This housing carries a robot's forearm reducer on the elbow's gear case and closes the grease-filled gear room. Datum: the case's front face, on the roll axis.

- In that face: M6 threads at radius 66 mm, at 48, 90, 132, 228, 270 and 312°; 6 mm dowels at radius 58, at 69 and 249°; an O-ring groove reaching 26 mm round a point 52 mm out at 8°.
- Reducer case: 85 mm across, from 30 to 58 mm ahead, with an O-ring at 46. Its rear face has twelve M4 threads on a 77 mm circle, and a 66 mm boss reaches back to 9 mm.
- Gears turn behind the datum face, up to 0.5 mm from it. The one on the roll axis is 66 mm across, and its 48 mm hub reaches 7 mm ahead of the face.
- Turning screw heads begin at 54 mm.
- A 4 mm zeroing pin arrives from the front at radius 48, 0°.

Emergency stops tilt it with 620 N m; peak torque is 94 N m. Spatter outside. 400 a year.

The offset flange and the neck suggest a casting: A356 in sand, cast solid, with its stepped bore and holes machined.

The flange is 156 mm across and 40 thick, centred 6 mm above the axis. At the side it would barely cover the O-ring, which reaches 78 mm out, so a 58 mm lobe is added there. The 110 mm neck ends at 52 mm, 2 short of the turning screw heads.

The reducer enters an 85 mm bore from the front and seats on a shoulder at 30 mm. Its M4 screws come from behind, their heads sunk in an 88 mm recess, 5 deep, clear of the gears. One dowel has a round hole and the other a slot, so small errors between them don't jam.

The M6 screws' squared distances add up to 7,800 mm² sideways and 18,300 mm² upright. An oblique tilt is the worst: at 620 N m one M6 then sees 620 × √((44.2 / 7.8)² + (49 / 18.3)²) = 3.9 kN, well under its preload.

The model, in build123d:

```python
"""Roll housing."""

import math
from dataclasses import dataclass
from functools import cache
from types import SimpleNamespace as Sizes
from build123d import *

PITCH = {3: 0.5, 4: 0.7, 5: 0.8, 6: 1, 8: 1.25, 10: 1.5, 12: 1.75, 16: 2}
CLEAR = {3: 3.4, 4: 4.5, 5: 5.5, 6: 6.6, 8: 9, 10: 11, 16: 17.5}
COUNTERBORE = {3: 6.5, 4: 7.5, 5: 9.5, 6: 11, 8: 14.5, 10: 17.5}
SLOT_PLAY, SLOT_RUN = 0.02, 1  # a dowel's slot is so much wider than its dowel, and so much longer than wide
ZERO_PIN = 4  # each axis is zeroed with a gauge pin, which drops through one link into the next at the joint's zero


@dataclass(frozen=True)
class Holes:
    """Like holes in a face. The plane lies at their mouths, with z out of the metal."""

    plane: Plane
    points: list
    d: float
    depth: float
    kind: str = "drill"  # drill, tap, ream or slot
    through: bool = False
    seat: tuple = (0, 0)  # counterbore: across, deep
    sink: float = 0  # countersink: across
    fine: float = 0  # pitch, if not coarse

    @property
    def pitch(self):
        return self.fine or PITCH[self.d]

    @property
    def core(self):
        """The drill that goes first."""
        return {"drill": self.d, "ream": self.d - 0.2}.get(self.kind) or round(self.d - self.pitch + 0.001, 1)

    @property
    def drilled(self):
        """How deep that drill's full diameter goes."""
        return self.depth + (0 if self.through or self.kind == "drill" else 1 if self.kind == "ream" else 2 * self.pitch)

    def places(self, lift=0):
        """Where a screw's head bears, hole by hole."""
        return [self.plane.location * Pos(u, v, lift - self.seat[1]) for u, v in self.points]


def face(origin, out, x=None):
    """The plane through origin that looks along the named axis."""
    way = {"+X": (1, 0, 0), "-X": (-1, 0, 0), "+Y": (0, 1, 0), "-Y": (0, -1, 0), "+Z": (0, 0, 1), "-Z": (0, 0, -1)}[out]
    return Plane(origin, x or ((0, 1, 0) if "X" in out else (1, 0, 0)), way)


def top(z):
    return face((0, 0, z), "+Z")


def under(z):
    return face((0, 0, z), "-Z")


def polar(radius, angle):
    return radius * math.cos(math.radians(angle)), radius * math.sin(math.radians(angle))


def circle(pcd, count, first=0):
    return [polar(pcd / 2, first + 360 * k / count) for k in range(count)]


def flipped(points):
    """The same points, seen from the other side."""
    return [(u, -v) for u, v in points]


def clearance(plane, points, screw, depth, sunk=0):
    return Holes(plane, points, CLEAR[screw], depth, through=True, seat=(COUNTERBORE[screw], sunk) if sunk else (0, 0))


def reamed(plane, points, d, depth, through=False):
    return Holes(plane, points, d, depth, "ream", through)


def slotted(plane, points, dowel_d, depth):
    """For a dowel that only clocks a piece. The slot points through the plane's origin, at the pilot or the other dowel that locates the piece."""
    return Holes(plane, points, dowel_d + SLOT_PLAY, depth, "slot")


CASE_X = (73, 110)
ROLL_MODULE, ROLL_TEETH, ROLL_PINION_TEETH, ROLL_MOTOR_ANGLE = 1, 64, 40, 8
ROLL_MOTOR_AT = polar(ROLL_MODULE * (ROLL_TEETH + ROLL_PINION_TEETH) / 2, ROLL_MOTOR_ANGLE)
ROLL_POINTS = [polar(66, a) for a in (48, 90, 132, 228, 270, 312)]
ROLL_DOWELS = [polar(58, a) for a in (69, 249)]
ROLL = Sizes(name="hollow strain wave reducer, size 25, 50:1, 39 N m, sealed, with long keyed input and crossed roller bearing", ratio=50, case=85, case_x=(140, 168), boss=66, boss_x=119,
             bearing_x=173, output=110, out_x=180, input=38, seat=36, hollow=29, input_x=100, case_points=circle(77, 12, 15), out_points=circle(102, 12, 15), dowel=[(0, 48)], zero=[(48, 0)])
HOUSING_D, HOUSING_LIFT, HOUSING_L, NECK_D, NECK_L = 156, 6, 40, 110, 52
HOUSING_SEAT, HOUSING_BORE, HOUSING_RECESS, HOUSING_RECESS_L = ROLL.case_x[0] - CASE_X[1], ROLL.boss + 2, 88, 5
HOUSING_HOLES = clearance(top(HOUSING_L), ROLL_POINTS, 6, HOUSING_L, 12)
HOUSING_DOWEL, HOUSING_SLOT = reamed(under(0), flipped(ROLL_DOWELS[:1]), 6, 9), slotted(under(0), flipped(ROLL_DOWELS[1:]), 6, 9)
HOUSING_ZERO = reamed(top(NECK_L), ROLL.zero, ZERO_PIN, 8)
HOUSING_LOBE = [(0, 0), (58, 0), (57, 10, 2), (0, 10)]  # it covers the O-ring beside the roll pinion
HOUSING_CASE_HOLES = clearance(under(HOUSING_RECESS_L), ROLL.case_points, 4, HOUSING_SEAT - HOUSING_RECESS_L)


def outline(points):
    """A sketch through the points, with their corners rounded or chamfered."""
    with BuildSketch() as sketch:
        Polygon(*[p[:2] for p in points], align=None)
        for u, v, *size in points:
            if size:
                corner = sketch.vertices().sort_by_distance((u, v, 0))[0]
                fillet(corner, size[0]) if size[0] > 0 else chamfer(corner, -size[0])
    return sketch.sketch


def half_section(profile):
    """The sketch of a profile of (diameter, z)."""
    return outline([(d / 2, *rest) for d, *rest in profile])


def turn(profile, plane=Plane.XY, mode=Mode.ADD):
    """Revolves a profile about the plane's z."""
    return revolve(plane.location * Plane.XZ.location * half_section(profile), Axis(plane.origin, plane.z_dir), mode=mode)


def bore(d, z0, z1, plane=Plane.XY, at=(0, 0), lead=0):
    """A round seat from z0 to z1, with a lead-in at z0."""
    way = math.copysign(1, z1 - z0)
    mouth = [(d + 2 * lead, z0), (d, z0 + way * lead)] if lead else [(d, z0)]
    turn([(0, z0), *mouth, (d, z1), (0, z1)], Plane(plane.location * Pos(*at)), Mode.SUBTRACT)


def pad(sketch, plane, z0, z1, mode=Mode.ADD, taper=0):
    """Extrudes a sketch from z0 to z1 of the plane."""
    start = plane.offset(z0)
    return extrude(start.location * sketch, abs(z1 - z0), start.z_dir * math.copysign(1, z1 - z0), taper=taper, mode=mode)


def slot_outline(h):
    (at,) = h.points
    with BuildSketch() as slot:
        with Locations(at):
            SlotCenterToCenter(SLOT_RUN, h.d, rotation=math.degrees(math.atan2(at[1], at[0])))
    return slot.sketch


def dowel_slot(h, on=Plane.XY):
    pad(slot_outline(h), Plane(on.location * h.plane.location), 0, -h.depth, Mode.SUBTRACT)


def drill(*patterns, on=Plane.XY):
    """Cuts patterns of holes; on is where their own planes are counted from."""
    for h in patterns:
        mouth = [(h.seat[0], 3), (h.seat[0], -h.seat[1]), (h.d, -h.seat[1])] if h.seat[0] else [(h.sink, 0), (h.d, (h.d - h.sink) / 2)] if h.sink else [(h.d, 0)]
        step = [(h.core, -h.depth), (h.core, -h.drilled)] if h.drilled > h.depth else []
        tip = (0, -h.drilled - (0 if h.through else 0.18 * h.core))
        tool = turn([(0, mouth[0][1]), *mouth, (h.d, -h.depth), *step, tip], mode=Mode.PRIVATE)
        with Locations(*[on.location * h.plane.location * Pos(u, v) for u, v in h.points]):
            add(tool, mode=Mode.SUBTRACT)


@cache
def roll_housing_casting():
    with BuildPart() as housing:
        turn([(0, 0), (HOUSING_D, 0), (HOUSING_D - 2, HOUSING_L - 8, 6), (HOUSING_D - 16, HOUSING_L, 4), (0, HOUSING_L)], Plane((0, HOUSING_LIFT, 0)))
        turn([(0, HOUSING_L - 1), (NECK_D + 8, HOUSING_L - 1), (NECK_D + 8, HOUSING_L), (NECK_D + 1, HOUSING_L, 3), (NECK_D, NECK_L), (0, NECK_L)])
        turn(HOUSING_LOBE, Plane((*ROLL_MOTOR_AT, 0)))
    return housing.part


def housing_notch():
    """The lowest screw's counterbore lies on the rim, and is milled open."""
    with BuildSketch() as notch:
        with Locations((ROLL_POINTS[4][0], ROLL_POINTS[4][1] - COUNTERBORE[6] / 2)):
            SlotCenterToCenter(COUNTERBORE[6], COUNTERBORE[6], rotation=90)
    return notch.sketch


with BuildPart() as housing:
    add(roll_housing_casting())
    bore(ROLL.case, NECK_L, HOUSING_SEAT, lead=1)
    bore(HOUSING_BORE, 0, HOUSING_SEAT)
    bore(HOUSING_RECESS, 0, HOUSING_RECESS_L)
    dowel_slot(HOUSING_SLOT)
    drill(HOUSING_HOLES, HOUSING_DOWEL, HOUSING_CASE_HOLES, HOUSING_ZERO)
    pad(housing_notch(), top(HOUSING_L), 0, -HOUSING_HOLES.seat[1], Mode.SUBTRACT)

result = housing.part
```
